The turning camera head of an inspection robot runs on a fixed hollow spindle, and this part ties that spindle to the mast. Its underside is the datum. The spindle is 40 mm across and ends in a flange of 62 × 6, flush with the datum, with four 4.5 mm holes on a 51 circle that are reached from below. Four M6 bolts come down from above at x ±53, y ±25 and pass through a support into the mast; the support has a recess 7 mm deep, cut to this part's outline, and in the middle of its floor a 72 mm opening, which leaves room for the heads of the spindle's screws. The head's underside turns 18 mm above the datum. The head weighs 13 kg, and a 200 N push acts 145 mm up. Rain reaches the part. 120 a year.

The push makes 200 × 0.145 = 29 N m here. On the spindle's screws, in two rows 36 mm apart, that is 0.8 kN a row, or 0.4 kN on each M4. Aluminium 6061 bears that, with 6 mm of thread engaged above the flange.

The collar is a turned disc of 136 × 16. That diameter leaves about 4 mm of metal outside the bolts' counterbores, and the height leaves 2 mm under the moving head. The M6 heads sit 9 mm deep and end 3 mm below the top, so nothing can rub.

From below, a 62.05 mm recess, 6 mm deep, centres the spindle's flange, and a 41 mm bore lets the spindle through. Recess, bore and outside are turned; holes, counterbores and threads follow on the mill. Black anodising protects it from the rain.

CAD program (FreeCAD, mm):

```python
"""Pan collar."""

import math

import FreeCAD as App
import Part
from FreeCAD import Vector

CLEAR = {3: 3.4, 4: 4.5, 5: 5.5, 6: 6.6, 8: 9.0}
EDGE = 0.5  # lead-in on turned ends and seats


def polar(r, degrees):
    return r * math.cos(math.radians(degrees)), r * math.sin(math.radians(degrees))


def circle_of(r, count, start=0):
    return [polar(r, start + 360 / count * k) for k in range(count)]


def grid(xs, ys):
    return [(x, y) for x in xs for y in ys]


def both(v, about=0):
    return about - v, about + v


HEAD_BOLTS = grid(both(53), both(25))
COLLAR_D = 136
COLLAR_H = 16
COLLAR_SEAT = 7
COLLAR_COUNTERBORE = 11
SPINDLE_FLANGE = (62, 6)
SPINDLE_SCREWS = circle_of(25.5, 4, 45)


def on_top(points, z=0):
    return [Vector(x, y, z) for x, y in points]


def stepped(z, rows, bore=False, edge=EDGE):
    """(radius, z) along a turned outside or bore from z through rows of (diameter, up to z), with its outer corners broken."""
    out, way = [], -1 if bore else 1
    for k, (d, end) in enumerate(rows):
        first, last = (not 0 <= j < len(rows) or way * (d - rows[j][0]) > 2 * edge for j in (k - 1, k + 1))
        out += [(d / 2 - way * edge, z), (d / 2, z + edge)] if first else [(d / 2, z)]
        out += [(d / 2, end - edge), (d / 2 - way * edge, end)] if last else [(d / 2, end)]
        z = end
    return out


def turned(outside, bore):
    """The body of revolution between an outside and a bore."""
    points = [Vector(r, 0, z) for r, z in outside + bore[::-1]]
    profile = Part.Face(Part.makePolygon(points + points[:1]))
    return profile.revolve(Vector(0, 0, 0), Vector(0, 0, 1), 360)


def drilled(shape, places, d, depth):
    return shape.cut([Part.makeCylinder(d / 2, depth, p - Vector(0, 0, depth)) for p in places])


SEAL_LAND = 40
COLLAR_OUTSIDE = stepped(0, [(COLLAR_D, COLLAR_H)])
COLLAR_BORE = stepped(0, [(SPINDLE_FLANGE[0] + 0.05, SPINDLE_FLANGE[1]), (SEAL_LAND + 1, COLLAR_H)], True)


def make_pan_collar():
    collar = turned(COLLAR_OUTSIDE, COLLAR_BORE)
    collar = drilled(collar, on_top(HEAD_BOLTS, COLLAR_H), CLEAR[6], COLLAR_H)
    collar = drilled(collar, on_top(HEAD_BOLTS, COLLAR_H), COLLAR_COUNTERBORE, COLLAR_H - COLLAR_SEAT)
    collar = drilled(collar, on_top(SPINDLE_SCREWS, COLLAR_H), 4, COLLAR_H - SPINDLE_FLANGE[1])  # M4
    return collar


result = make_pan_collar()
Part.show(result)
```
